Background: first reduction gear of a micro servo. It takes the motor's speed down 4.67:1 and passes it on at 4.43:1. Datum: its underside.

- Runs loose on a fixed 1 mm steel pin, standing on a boss 2 mm across, at up to 5,360 rpm
- Driven by a pinion 5.1 mm away: 9 teeth, module 0.2, shift 0.6, tip 2.38 mm, up to 1.85 mm high
- Drives an acetal wheel 5.7 mm away on the other side: 31 teeth, module 0.3, shift -0.55, tip 9.56 mm, from 0.9 to 1.85 mm high
- Carries the next gear on the pin, whose underside is at 2.05 mm
- Stall: 4.6 mN m; tooth forces 1.2 N in, 4.4 N out
- Greased, in room air; 500,000 a year

The two ratios give a 42-tooth wheel and a 7-tooth pinion. They are moulded as one piece, so no joint has to carry the torque between them.

The wheel must pass under its neighbour at 0.9 mm, so its face is 0.7 mm and the gap 0.2 mm. At stall its root sees about 34 MPa and the pinion's about 26 MPa, against some 45 MPa for PA6 in room air. Plain nylon is therefore enough, and it runs well against the acetal wheel.

The pinion reaches 2.05 mm, where its end face carries the gear above. Its profile shift of 0.52 thickens the teeth and leaves 0.31 mm of wall between the root and the 1.05 mm bore. That bore has 0.05 mm of running play.

Three gates under the wheel fill it evenly and help to keep it round. Their stubs stay in wells 0.25 mm deep, clear of the face on which the gear runs.

The model, in FreeCAD:

```python
"""First gear."""

import FreeCAD as App
import Part
from FreeCAD import Vector
from math import acos, cos, pi, radians, sin, tan

RUN = 0.05
END_PLAY = 0.15
BORE_CHAMFER = 0.1
PIN_D = 1
WHEEL_1 = (0.2, 42, -0.8, 8.58, 7.9)
PINION_1 = (0.3, 7, 0.52, 2.93, 1.97)
PRESSURE_ANGLE, BACKLASH = 20, 0.02  # the play of the bores adds 0.04 to the backlash
FACE_1 = 0.7
FACE_2 = 0.95
WHEEL_GAP = 0.2
GEAR_1_Z = END_PLAY
GEAR_2_Z = GEAR_1_Z + FACE_1 + WHEEL_GAP
GEAR_3_Z = GEAR_2_Z + FACE_2 + WHEEL_GAP
GATES, GATE_R, WELL_D, WELL_H = 3, 2.1, 1.2, 0.25  # the gates' stubs stay in wells under each wheel


def polar(r, angle, z=0):
    return Vector(r * cos(angle), r * sin(angle), z)


def spline(points):
    curve = Part.BSplineCurve()
    curve.interpolate(points)
    return curve.toShape()


def tooth_outline(gear, z=0):
    """Involute teeth, radial below the base circle, with one tangent arc for each root; the first tooth points along +x."""
    module, teeth, shift, tip_d, foot_d = gear
    alpha, pitch_r, tip_r, foot_r = radians(PRESSURE_ANGLE), module * teeth / 2, tip_d / 2, foot_d / 2
    base_r = pitch_r * cos(alpha)
    thick = module * (pi / 2 + 2 * shift * tan(alpha)) - BACKLASH / 2
    radii = [foot_r + (tip_r - foot_r) * (k / 6) ** 1.5 for k in range(7)]
    rolls = [acos(min(base_r / r, 1)) for r in radii]
    flank = [(r, thick / (2 * pitch_r) + tan(alpha) - alpha - tan(a) + a) for r, a in zip(radii, rolls)]
    step, foot, tip = 2 * pi / teeth, flank[0][1], flank[-1][1]
    gap = step / 2 - foot
    root_r = foot_r * (cos(gap) - sin(gap) * tan((pi / 2 - gap - rolls[0]) / 2))
    edges = []
    for at in (k * step for k in range(teeth)):
        edges += [
            spline([polar(r, at - half, z) for r, half in flank]),
            Part.LineSegment(polar(tip_r, at - tip, z), polar(tip_r, at + tip, z)).toShape(),
            spline([polar(r, at + half, z) for r, half in flank[::-1]]),
            Part.Arc(
                polar(foot_r, at + foot, z), polar(root_r, at + step / 2, z), polar(foot_r, at + step - foot, z)
            ).toShape(),
        ]
    return Part.Face(Part.Wire(edges))


def lead_in(d, size=BORE_CHAMFER):
    """The chamfer at the mouth of a bore that rises from z = 0."""
    return Part.makeCone(d / 2 + size, d / 2 - size, 2 * size)


def gate_wells():
    return [Part.makeCylinder(WELL_D / 2, WELL_H, polar(GATE_R, k * 2 * pi / GATES)) for k in range(GATES)]


def compound_gear(wheel, face, pinion, height, shaft_d):
    """A wheel with a pinion standing on it, loose on its shaft."""
    gear = tooth_outline(wheel).extrude(Vector(0, 0, face))
    gear = gear.fuse(tooth_outline(pinion, face).extrude(Vector(0, 0, height - face))).removeSplitter()
    gear = gear.cut(Part.makeCylinder((shaft_d + RUN) / 2, height))
    gear = gear.cut(lead_in(shaft_d + RUN))
    return gear.cut(gate_wells())


def make_gear_1():
    return compound_gear(WHEEL_1, FACE_1, PINION_1, GEAR_3_Z - GEAR_1_Z, PIN_D)


result = make_gear_1()
Part.show(result)
```
